A drone's arm is unlocked by pulling a cross pin back along two slots, with finger and thumb on both its ends. I need the grip for those ends, 3,600 a year.

The pin is 3.96 mm in diameter and has a shoulder 0.2 mm outside each face of the fork. Beyond the shoulder it carries an M3 thread, ending 5 mm out, whose first 1.1 mm is a relief. The slot in the fork is 4 mm wide. The two grips also keep the pin from sliding out sideways.

From the pin's axis it is 10 mm up to the hub's plate and, at the closest, 8.5 mm to the head of the pivot. The spring pushes back with 7 N, but a wedged pin may take 17 N, shared by both ends. Users wear thin gloves, and must see at once what to pull.

At 8.5 N for each finger, grip matters more than strength. I turn the knob from 6061, 10 mm in diameter and 6 mm long, with a knurled rim and a groove 0.6 mm deep round its middle for the fingertip. It is anodised red, so that it stands out as the thing to pull. A 5 mm radius clears both the plate and the pivot's head.

The M3 thread runs through, and the knob tightens against the pin's shoulder. The thread is set with medium thread locker, because a knob that the motors shake loose would let the pin out and the arm fold in flight. Its flat inner face is 9 mm across after the 0.5 mm chamfer. It overlaps the 4 mm slot by more than 2 mm on each side, so the pin cannot slip out.

A recess in the outer face, 6.5 mm wide and 1.5 mm deep, leaves 4.5 mm of thread. The pin's end then stops 1 mm below the rim, where no glove catches on it.

CAD program (FreeCAD, mm):

```python
"""Latch knob. Its rim is knurled; the two knobs of a pin are tightened against each other."""

import FreeCAD as App
import Part
from FreeCAD import Vector

M3 = 3
KNOB_D, KNOB_L, KNOB_RECESS_D, KNOB_RECESS, KNOB_EDGE, KNOB_GROOVE = 10, 6, 6.5, 1.5, 0.5, 0.6

knob = Part.makeCylinder(KNOB_D / 2, KNOB_L)
knob = knob.makeChamfer(KNOB_EDGE, [e for e in knob.Edges if isinstance(e.Curve, Part.Circle)])

# finger groove
groove = Part.makeTorus(KNOB_D / 2 + 1 - KNOB_GROOVE, 1, Vector(0, 0, KNOB_L / 2))
knob = knob.cut(groove)

hole = Part.makeCylinder(M3 / 2, KNOB_L)
recess = Part.makeCylinder(KNOB_RECESS_D / 2, KNOB_RECESS, Vector(0, 0, KNOB_L - KNOB_RECESS))
knob = knob.cut(hole).cut(recess)

result = knob
Part.show(result)
```
